A robot pushes totes off its fork with an upright steel plate, 6 mm thick. The plate stands 53 mm behind the tote's end face, because a lifting hook and its guide work in between. Two spacers bridge that distance and push the tote.

- Each acts on a flat pad on the tote's polypropylene end wall. The pad is 34 wide and 30 high and centred 55 mm from the middle, 35 above the base.
- The steel plate has an M6 thread 54 mm from the middle, at the same height.
- The hook is 60 wide. Leave at least 5 mm beside it.
- Push: 750 N at the drive's peak, in the worst case on one spacer.
- They must not dig into the tote.
- To be changed from the front with one key.
- 600 a year.

A round spacer with a screw through it can be turned and parted off in one go, and needs no alignment. Aluminium 6061 is light on a moving slide and strong enough for the push.

The diameter is 25: it stays on the 30 mm pad and leaves 54 - 30 - 12.5 = 11.5 mm beside the hook. The length is 53, the whole distance to the tote.

The M6 screw goes in from the front. Its head sits in an 11 mm counterbore, 34 from the plate, so a standard 40 mm screw fills the plate's 6 mm of thread. The head ends 13 mm below the push face and never touches the tote.

The front edge has a 2 mm chamfer. The ring that remains, 21 outside and 11 inside, has 251 mm². With the full 750 N on one spacer this gives 3 MPa on the tote's wall, which polypropylene bears.

The model, in CadQuery:

```python
"""Pusher."""

import cadquery as cq

CLEAR = {3: 3.4, 4: 4.5, 5: 5.5, 6: 6.6, 8: 9, 10: 11, 12: 13.5}  # ISO 273, medium
PUSHER_D = 25
PUSHER_L = 53
PUSHER_SINK = (11, 34)

length, r, (wide, seat) = PUSHER_L, PUSHER_D / 2, PUSHER_SINK

result = (
    cq.Workplane("XZ")
    .polyline([(CLEAR[6] / 2, 0), (r, 0), (r, length - 2), (r - 2, length), (wide / 2, length), (wide / 2, seat), (CLEAR[6] / 2, seat)])
    .close()
    .revolve(360, (0, 0, 0), (0, 1, 0))
)
```
